- Carries waste resist and solvent by gravity from a hose inside a machine to the user's waste hose.
- Datum: outer face of a 3 mm steel bracket, on the axis of its 26.5 hole; outward is positive.
- Four M4 nuts sit behind the bracket on a radius of 21, at 45 degrees.
- Inside comes a rubber hose, bore 19, outside 25, held by a worm clip. Any drip from this joint must fall into a tray whose near wall ends at -43.
- Outside, the waste hose has a G3/4 swivel nut of 316 stainless steel. Nothing may pass the cabinet's rear face at +56.
- Other fittings leave 28 above the axis and 29 below.
- Resist, PGMEA, isopropanol; the nut is undone often.
- 40 needed a year.

One turned piece does both joints, so no thread or seal is hidden inside the cabinet. I use 316 bar, which stands the solvents. The nut is 316 too, and dry the two can gall and seize when it is often undone, so the thread is kept smeared with PFPE grease, which the solvents don't wash off.

The tray decides the length. A neck reaches 56 inward, so the hose ends over the tray and not over the bracket. At its tip stands a ring 26 across and 2 wide with a 4 mm groove behind it. A drip that creeps along the neck falls there, at least 7 inside the tray's wall.

The hose tail is 28 long and 20 across, with a barb of 21 near its tip, so the 19 bore is stretched before the clip goes on. The passage is 16 throughout.

The flange is 54 across and 4 thick, just inside the room above and below, with four 4.5 holes. Outside, the G3/4 thread runs from 38 to 52, with a relief behind it, and ends 4 short of the rear face.

The model, in OpenSCAD:

```openscad
// Drain port. ISO 228 G3/4 male outward, a barbed hose tail with a drip ring inward; the flange bears on z = 0.

$fn = 96;
eps = 0.01;

CLEAR_M4 = 4.5;
G34 = 26.44;
SPIGOT_D = 20;
HOSE_D = 25;
DRAIN_BORE = 16;
DRAIN_FLANGE_T = 4;
DRAIN_SCREW_R = 21;
DRAIN_THREAD = [38, 52];
DRAIN_NECK = 56;
DRAIN_TAIL = 28;
DRIP_RING = 2;
FLANGE_R = 27;
ROOT_FILLET = 1;

bore = DRAIN_BORE / 2;
tail = SPIGOT_D / 2;
pilot = HOSE_D / 2 + 0.5;
tip = -DRAIN_NECK - DRAIN_TAIL;
root = DRAIN_THREAD[0];
end = DRAIN_THREAD[1];

barb = [
    [bore, tip],
    [tail - 1, tip],
    [tail + 0.5, tip + 5],
    [tail + 0.5, tip + 6],
    [tail, tip + 7.5],
    [tail, -DRAIN_NECK]
];

neck = [
    [pilot, -DRAIN_NECK],
    [pilot, DRIP_RING - DRAIN_NECK],
    [tail, DRIP_RING - DRAIN_NECK],
    [tail, 3 * DRIP_RING - DRAIN_NECK],
    [pilot, 3 * DRIP_RING - DRAIN_NECK],
    [pilot, 0]
];

flange = [[FLANGE_R, 0], [FLANGE_R, DRAIN_FLANGE_T]];

// Fillet between the flange and the nipple
fillet_arc = [
    for (a = [270:-7.5:180])
        [G34 / 2 + ROOT_FILLET * (1 + cos(a)), DRAIN_FLANGE_T + ROOT_FILLET * (1 + sin(a))]
];

nipple = [
    [G34 / 2, root - 4],
    [11.5, root - 4],
    [11.5, root],
    [G34 / 2, root],
    [G34 / 2, end - 1.5],
    [G34 / 2 - 1.5, end],
    [bore, end]
];

// A half section (r, z) to revolve about z.
module section() {
    polygon(concat(barb, neck, flange, fillet_arc, nipple));
}

// Holes through the flange, evenly spaced on a circle
module screw_holes(radius, count, start, d) {
    for (k = [0:count - 1])
        rotate([0, 0, start + 360 * k / count])
            translate([radius, 0, -eps])
                cylinder(d = d, h = DRAIN_FLANGE_T + 2 * eps);
}

difference() {
    rotate_extrude() section();
    screw_holes(DRAIN_SCREW_R, 4, 45, CLEAR_M4);
}
```
